Solder wire for a bench robot comes off an upright reel that the wire itself pulls round. The part wanted carries the reel from below and turns with it.

- Spindle: fixed, upright, 8 mm across.
- Under the part: a plastic washer, 30 mm across, on which it turns.
- Reel: 0.78 kg full, with a 20 mm bore and a core 24 mm across. Another part centres its upper end.
- Wire leaves at up to 50 mm/s from a winding 57 mm across.
- Reels are changed by hand from above, without tools at this end, and must drop on easily.
- The pull on the wire should stay low and even. 400 machines a year, one in each.

At 50 mm/s the reel turns at 17 rev/min when full and 40 when almost empty, under less than 8 N. A plain bore on the spindle will do, with no ball bearing. It is 8.2 mm, so the hub turns freely.

The hub is a stepped ring. Its flange, 24 mm across and 6.5 mm high, stands on the washer and carries the reel by the rim of its bore. Above it a spigot of 19.7 mm centres the reel with 0.3 mm of play and reaches 6 mm into it. The spigot's last 2 mm taper to 17.7 mm, so that a reel lowered by hand finds its place.

Aluminium 6061-T6 is light and turns quickly. Spigot and bore are cut in one chucking, which keeps them concentric, so the reel runs true and the wire's pull stays even. Anodising keeps the bore from wearing grey.

The model, in build123d:

```python
"""Reel hub."""

from build123d import *

SPINDLE_D = 8
SPINDLE_PLAY = 0.2
HUB = (24, 6.5)
SPIGOT_D = 19.7
SPIGOT_L = 6


def outline(*corners, mode=Mode.ADD):
    """A polygon in the open sketch; a third number rounds that corner."""
    if sum(a[0] * b[1] - b[0] * a[1] for a, b in zip(corners, corners[1:] + corners[:1])) < 0:
        corners = corners[::-1]
    shape = Face(Wire.make_polygon([c[:2] for c in corners]))
    for x, y, r in (c for c in corners if len(c) == 3):
        shape = shape.fillet_2d(r, [shape.vertices().sort_by_distance((x, y, 0))[0]])
    add(shape, mode=mode)


def turned(*profile, mode=Mode.ADD):
    """Revolves (diameter, z) corners about z."""
    with BuildSketch(Plane.XZ, mode=Mode.PRIVATE) as half:
        outline(*[(c[0] / 2, *c[1:]) for c in profile])
    revolve(half.sketch.faces(), Axis.Z, mode=mode)


REEL_HUB = [(SPIGOT_D - 2, HUB[1] + SPIGOT_L), (SPIGOT_D, HUB[1] + SPIGOT_L - 2), (SPIGOT_D, HUB[1]), HUB, (HUB[0], 0.5), (HUB[0] - 1, 0)]
profile = REEL_HUB
bore = SPINDLE_D + SPINDLE_PLAY

with BuildPart() as part:
    turned((bore, profile[0][1]), *profile, (bore, profile[-1][1]))

result = part.part
```
